- The inner of two plates between which a protein gel is cast and run; buffer and samples reach the gel over its top.
- Datum: bottom edge, centreline.
- Outer plate: 108 x 88, with a spacer strip 12.5 wide along each side. The gel between is 83 wide and 1.0 or 1.5 thick.
- Holder: a slot 108.5 wide at the bottom, where the plate stands on its corners. Up to 2.3 of thickness is free, with the 1.5 gel.
- Gasket: a U that presses on the back, 44.7 either side of the middle and 4.8 up, ending 87.5 up; 55 N in all. The plate is backed only at the spacers.
- Comb: its bar, 82 long with lower corners of radius 3, rests on this plate 82 up.
- The gap may vary by 0.1 at most.
- Gels must be visible, and must peel off after the run.
- Handled wet, in gloves; 10,000 a year.

Float glass is flat as it comes, clear, and lets go of the gel, so the plate is cut from sheet and its edges are ground for gloved hands.

The outline matches the outer plate at 108 x 88 mm, which leaves 0.5 mm of play in the holder and keeps the pair in line. The gasket needs glass up to 87.5 mm at the sides, while the comb needs a sill at 82 mm. A notch 6 mm deep and 83 mm wide gives both. Its sides stand 3.2 mm inside the gasket's line, and its 3 mm corner radii match the comb and avoid a sharp notch in glass.

Thickness is set by the bottom run of the gasket, which bends the plate between the spacers. At 2 mm I estimate a bow of 0.06 mm, to be tested. At 1.5 mm it would be (2 / 1.5)³ = 2.4 times as much, 0.14 mm, and over the limit.

The model, in OpenSCAD:

```openscad
// Notched plate.

$fn = 96;

GLASS_L = 108; GLASS_H = 88; GLASS_T = 2;  // 0.5 of play in the holder keeps a pair in line
GLASS_NOTCH = 6; NOTCH_R = 3;  // a comb stands 8 above the glass
GEL_L = 83;

eps = 0.01;

notched = true;
thickness = GLASS_T;

// Outline of a plate, which stands on y = 0.
module glass_outline(notched) {
    sill = GLASS_H - GLASS_NOTCH;
    difference() {
        translate([-GLASS_L / 2, 0]) square([GLASS_L, GLASS_H]);
        if (notched)
            hull() {
                for (side = [-1, 1])
                    translate([side * (GEL_L / 2 - NOTCH_R), sill + NOTCH_R]) circle(NOTCH_R);
                translate([-GEL_L / 2, sill + NOTCH_R])
                    square([GEL_L, GLASS_NOTCH - NOTCH_R + eps]);
            }
    }
}

linear_extrude(thickness) glass_outline(notched);
```
